Inside a robot joint, this tube shields the wiring from a motor shaft that spins round it at up to 3,000 rpm, and carries the joint's output encoder ring. From its front end: the output hub holds the first 12 mm in a 13.97 mm bore; a 14 mm lip seal, turning with the motor, runs at 22 to 25 mm; a plain bush of 14.08 mm bore supports it at 101 to 104 mm; the encoder ring, 14.02 mm bore, sits at 105.5 to 109 mm. The motor shaft's bore is 15 mm. The tube goes in from the rear, through the seal. A harness with plugs 10.3 mm over the corners must pass, followed by a liner with a 0.5 mm wall. Gear grease is present. 240 a year.

The seal decides the material. Its lip rubs at π × 14 mm × 50 rev/s = 2.2 m/s, so the tube needs a hard, fine surface. I take stainless 420, hardened to 50 HRC and ground to 14 mm along its whole length; one diameter serves hub, seal, bush and encoder ring.

Drawn tube is the natural start, with both ends faced and turned to a length of 109 mm. The bore is 12.5 mm, which passes the plugs with 2.2 mm to spare and leaves 11.5 mm once lined. The wall is then 0.75 mm, and 0.5 mm of air remains to the spinning shaft.

Each end tapers by 0.3 mm in radius over 1.2 mm. The front taper opens the seal's lip without cutting it and starts the press fit, which has 0.03 mm of interference; the rear one guides the encoder ring.

The model, in CadQuery:

```python
"""Large cable tube. Hardened to 50 HRC and ground, for the hub, the seal's lip, the bush and the encoder ring. Its bore passes the finished harness with its plugs: 10.3 over the corners. The tube's front end lies at z = 11.5, and z runs toward its rear."""

import cadquery as cq

end = 116
tube = 14
tube_bore = 12.5
HUB_Z = 9.5
TUBE_LEAD = (0.3, 1.2)
FLANGE_TOP = -21
BRAKE_LUG = 2.5
LONG_PILLAR = 15
BRACKET_THICK = 3
BRACKET_Z = FLANGE_TOP + BRAKE_LUG + LONG_PILLAR
ENCODER_WIDTH = 3.5
ENCODER_GAP = 0.5
SCANNER = (18, 32, 1)
OUTPUT_RING_Z = BRACKET_Z + BRACKET_THICK + SCANNER[2] + ENCODER_GAP

TUBE_Z = HUB_Z + 2
tube_top = end + OUTPUT_RING_Z + ENCODER_WIDTH

(deep, lead), r = TUBE_LEAD, tube / 2
tip = r - deep

result = (
    cq.Workplane("XZ")
    .polyline([
        (tube_bore / 2, TUBE_Z),
        (tip, TUBE_Z),
        (r, TUBE_Z + lead),
        (r, tube_top - lead),
        (tip, tube_top),
        (tube_bore / 2, tube_top),
    ])
    .close()
    .revolve(360, (0, 0), (0, 1))
)
```
